We need the inboard skin for the left fin of an uncrewed aircraft, 12 a year. Measured up and aft from the foot of the leading edge, the fin is 334 mm tall; its half thickness is 28 mm at 140 mm aft and 13.6 mm at 422, and a rudder with a 12 mm nose radius turns about a line at 430. The skin is glued to its outboard partner along the leading edge and to ribs 3, 140 and 295 mm up, then rigid foam is poured between them. A servo of 66 × 62 × 28 mm lies inside, 226 to 292 mm up and 295 to 357 aft, and must come out through this side with its plug, which hangs below it; its arm stands out 306 mm up and 315 aft. A cover over that opening has M3 screws 188 and 314 mm up, 269 and 371 aft. The fin sees 260 N sideways, in rain and sun.

The foam and ribs pass the fin's side load to its spars, so the skin only has to hold its shape and seal. That allows 1 mm PC-ABS, vacuum-formed over one mould: the half section is shallow and has no undercut, and 12 a year would not repay an injection tool. The outside is painted, since bare PC-ABS turns brittle in the sun.

The front edge ends on the fin's middle plane, less half a glue line, so that both skins butt there. The rear edge stops 8 mm ahead of the hinge line, which leaves about 3 mm round the rudder's nose.

The servo leaves through an opening of 144 × 90 mm with 6 mm corners, long enough for its plug and lead. It runs from 176 to 320 mm up, so a 14 mm strip still closes the skin at its top. Four 3.4 mm holes for the cover's screws lie 6 mm outside the opening's long edges. Opening and holes are cut after forming, with the edges.

CAD program (FreeCAD, mm):

```python
"""Left fin inner skin. x runs down from half the fin's height, 167 mm above its foot, y aft from the leading edge, z outboard; the "lower" side below is the inboard one."""

import FreeCAD as App
import Part
from FreeCAD import Vector

BUTT = 0.09  # half the glue line where two skins meet edge to edge
PLATE_THIN = 4.76
CLEAR = {3: 3.4, 4: 4.5, 5: 5.5, 6: 6.6, 8: 9, 10: 11, 12: 13}
SHROUD_AHEAD, SHROUD_HALF = 8, 13.6  # where the fixed skins end ahead of a hinge line
TAIL_SKIN = 1
TAIL_FOIL = (0, 140, 0, 56, 430)
HINGE_INSET = 20
HINGE_PLAY = 0.3
RUDDER_LENGTH = 330
LINK_LENGTH = 115
ROD_END_WIDTH = 7
HORN_FACE = ROD_END_WIDTH / 2 + HINGE_PLAY  # from a hinge to the rib beside it
HATCH_U = (-130, 14)
HATCH_V = (-42, 48)
HATCH_SCREWS = [(u, v) for u in (-118, 8) for v in (-48, 54)]
FIN_FOOT = 730
FIN_HEAD = 1064
ARM_U = HORN_FACE + PLATE_THIN / 2
FIN_LENGTH = FIN_HEAD - FIN_FOOT
TAIL_FLANK = 3.7


def foil_curves(foil, side, inset=0):
    """The upper (1) or lower (-1) curve of a foil from the nose to the shroud's edge."""
    lead, spar_y, spar_z, thick, hinge_y = foil
    nose, crest = lead + inset, spar_z + side * (thick / 2 - inset)
    end_y, end_z = hinge_y - SHROUD_AHEAD, side * (SHROUD_HALF - inset)
    run, shoulder = end_y - spar_y, 0.3 * crest + side * (0.1 * thick - 0.6 * inset)
    runs = [[(nose, side * BUTT), (nose + 0.05 * abs(shoulder), shoulder), (nose + 0.36 * (spar_y - nose), crest), (spar_y, crest)],
            [(spar_y, crest), (spar_y + 0.3 * run, crest), (end_y - 0.35 * run, end_z + 0.44 * (crest - end_z)), (end_y, end_z)]]
    edges = []
    for points in runs:
        curve = Part.BezierCurve()
        curve.setPoles([Vector(-FIN_LENGTH / 2, y, z) for y, z in points])
        edges.append(curve.toShape())
    return edges


# The skin
outer_front, outer_rear = foil_curves(TAIL_FOIL, -1)
inner_front, inner_rear = foil_curves(TAIL_FOIL, -1, TAIL_SKIN)
shroud_edge = Part.makeLine(outer_rear.valueAt(outer_rear.LastParameter), inner_rear.valueAt(inner_rear.LastParameter))
nose_edge = Part.makeLine(inner_front.valueAt(inner_front.FirstParameter), outer_front.valueAt(outer_front.FirstParameter))
profile = Part.Wire([outer_front, outer_rear, shroud_edge, inner_rear, inner_front, nose_edge])
skin = Part.Face(profile).extrude(Vector(FIN_LENGTH, 0, 0))

# The hatch; its edges stand square to the skin's flank
hinge = -RUDDER_LENGTH / 2 + HINGE_INSET
way = -1  # from the servo to its arm
flank = App.Rotation(Vector(1, 0, 0), TAIL_FLANK)
place = App.Placement(Vector(0, 0, 0), flank) * App.Placement(
    Vector(hinge - way * ARM_U, TAIL_FOIL[4] - LINK_LENGTH, 0), App.Rotation())  # under the servo's arm

opening = Part.makeBox(HATCH_U[1] - HATCH_U[0], HATCH_V[1] - HATCH_V[0], 160,
                       Vector(min(way * u for u in HATCH_U), HATCH_V[0], -80))
corners = [e for e in opening.Edges if abs(e.Length - 160) < 1e-6]
opening = opening.makeFillet(6, corners).transformed(place.toMatrix())

# Where its screws meet the outside of the skin, and the way out of it
up = flank.multVec(Vector(0, 0, 1))
holes = []
for u, v in HATCH_SCREWS:
    foot = place.multVec(Vector(way * u, v, 0))
    hits = Part.makeLine(foot - up * 80, foot + up * 80).common(skin).Vertexes
    point = min((hit.Point for hit in hits), key=lambda p: p.z)
    out = outer_rear.tangentAt(outer_rear.Curve.parameter(point)).cross(Vector(1, 0, 0))
    holes.append(Part.makeCylinder(CLEAR[3] / 2, 4, point + out * 2, out * -1))

result = skin.cut(opening)
for hole in holes:
    result = result.cut(hole)
Part.show(result)
```
